- The sliding lower half of a shank, from the knee's link to the sprung ankle.
- Datum: ankle axis. Heights run up the leg.
- Upper end: slides in a channel 40.1 mm wide and 10.2 deep, which ends 275 mm below the knee. Two M8 screws, 232 and 263 mm below the knee, clamp it. Knee to ankle must set from 335 to 505 mm, and must not slide out. Above the channel, the thigh bar's head turns round the knee in the same layer, 42 mm in radius.
- Ankle: fork gap 12.1 mm, with a 1 mm thrust washer of 42 mm on each side. A bush, 14 mm outside and 10 long, runs on the pin. Fork floor 32 mm below the axis.
- Stop pins: 6 mm, at 26 mm radius, 32.9° and 42.9° either side of straight down; travel 15° and 25°.
- Spring and buffer fittings: 36 mm behind and ahead, seated 18 mm above the axis on 5 mm stems, 9 long.
- Moments: 64 N·m fore and aft, 69 sideways. 120 yearly.

Sideways bending governs, because channel and fork leave only 10 mm of thickness. I mill the bar from 7075-T6.

- **Section:** 40 mm wide, with an 8.5 mm slot for the clamp screws. At the slot, 69 N·m on 525 mm³ makes 131 MPa; the alloy yields near 500. Below the slot the bar stays solid down to the ankle.
- **Slot:** 209 mm long. Its ends meet the screws at 335 and 505 mm. At 335 the bar's top stands 46 mm below the knee, 4 mm clear of the thigh bar's head. Ticks every 5 mm show the setting.
- **Wings:** they reach 43 mm to each side. The buffer's 1.8 kN acts 16 mm outside the bar's edge, on a root at least 24 mm deep: 30 MPa. Their 20 mm blends stay 7 mm below the channel at the shortest setting.
- **Ankle:** a 21 mm radius head matches the washers. A 10 mm nose reaches 30 mm down, meets the stop pins and clears the fork's floor by 2 mm.

The part in CadQuery (millimetres):

```python
"""Shank bar. The origin lies on the ankle axis, and X runs down the leg, so heights above the ankle are negative X. Y runs to the rear on a left leg and forward on a right one; the bar is alike to both sides."""

import math
import cadquery as cq

SHANK_MIN = 335
SHANK_MAX = 505
DOWEL_SEAT = {4: 3.98, 5: 4.98, 6: 5.98, 8: 7.98}
BAR_W = 40
SHANK_BAR_T = 10
GUIDE_TO = 275
SHANK_CLAMPS = [(232, 0), (263, 0)]
BAR_TAIL = 16
TICK_DEPTH = 0.2
SPRING_Y = 36
WING_SEAT = -18
WING_SPAN = 43
WING_HOLE = 10
ANKLE_PIN_D = 12
ANKLE_HEAD_R = 21
NOSE_W = 10
NOSE_R = 30


def panel(x0, x1, y0, y1, r=0):
    """A plate of the bar's thickness between these limits."""
    plate = (
        cq.Workplane("XY")
        .center((x0 + x1) / 2, (y0 + y1) / 2)
        .rect(abs(x1 - x0), abs(y1 - y0))
        .extrude(-SHANK_BAR_T)
    )
    return plate.edges("|Z").fillet(r) if r else plate


def clamp_slot(clamps, shortest, longest):
    """The slot for the two clamp screws; its ends stop the length setting."""
    top, bottom = clamps[0][0] - longest, clamps[1][0] - shortest
    return (
        cq.Workplane("XY")
        .center((top + bottom) / 2, 0)
        .slot2D(bottom - top + 8, 8.5)
        .extrude(-SHANK_BAR_T)
    )


def scale_marks(shortest, longest):
    """A tick for each 5 mm of length, read at the guide's lower end."""
    return [GUIDE_TO - length for length in range(shortest, longest + 1, 5)]


def ticks(marks, z):
    return (
        cq.Workplane("XZ")
        .pushPoints([(x, z) for x in marks])
        .polygon(4, 2 * TICK_DEPTH)
        .extrude(BAR_W, both=True)
    )


def spring_seats(x, z):
    """On a left leg, the buffer's seat before the ankle, and the spring's behind it; on a right leg the two change places."""
    return [(x, -SPRING_Y, z), (x, SPRING_Y, z)]


root, tip, span = WING_SEAT - 24, WING_SEAT - 9, WING_SPAN

# solid down to the pin, with wings for the spring and the buffer, and a nose between the stop pins
wings = (
    cq.Workplane("XY")
    .polyline([
        (root, -BAR_W / 2), (tip, -span), (WING_SEAT, -span),
        (WING_SEAT, span), (tip, span), (root, BAR_W / 2),
    ])
    .close()
    .extrude(-SHANK_BAR_T)
)
bar = (
    panel(SHANK_CLAMPS[0][0] - SHANK_MAX - BAR_TAIL, tip, -BAR_W / 2, BAR_W / 2, 3)
    .union(panel(WING_SEAT, 0, -BAR_W / 2, BAR_W / 2))
    .union(wings)
)
bar = bar.edges("|Z").filter(lambda e: abs(e.Center().x - root) < 0.01).fillet(20)
bar = bar.edges("|Z").filter(lambda e: abs(e.Center().x - tip) < 0.01).fillet(4)
bar = (
    bar.union(cq.Workplane("XY").circle(ANKLE_HEAD_R).extrude(-SHANK_BAR_T))
    .union(panel(0, NOSE_R, -NOSE_W / 2, NOSE_W / 2, 2))
)
bar = (
    bar.edges("|Z")
    .filter(lambda e: abs(math.hypot(e.Center().x, e.Center().y) - ANKLE_HEAD_R) < 0.01)
    .fillet(2.2)
)
bar = (
    bar.edges("|Z")
    .filter(lambda e: abs(e.Center().x - WING_SEAT) < 0.01 and abs(e.Center().y) < SPRING_Y)
    .fillet(2.2)
)

bar = bar.cut(clamp_slot(SHANK_CLAMPS, SHANK_MIN, SHANK_MAX))
bar = bar.cut(ticks(scale_marks(SHANK_MIN, SHANK_MAX), -SHANK_BAR_T))
bar = (
    bar.copyWorkplane(cq.Workplane("XY"))
    .pushPoints([(0, 0)])
    .cskHole(ANKLE_PIN_D + 2, ANKLE_PIN_D + 2.6, 90)
)

for seat in spring_seats(WING_SEAT, -SHANK_BAR_T / 2):
    drill = (
        cq.Workplane("XY", origin=seat)
        .polyline([
            (0, 0),
            (0, DOWEL_SEAT[5] / 2),
            (-WING_HOLE, DOWEL_SEAT[5] / 2),
            (-WING_HOLE, 2.4),
            (-WING_HOLE - 1.5, 0),  # the drill's point
        ])
        .close()
        .revolve(360, (0, 0), (1, 0))
    )
    bar = bar.cut(drill)

result = bar
```
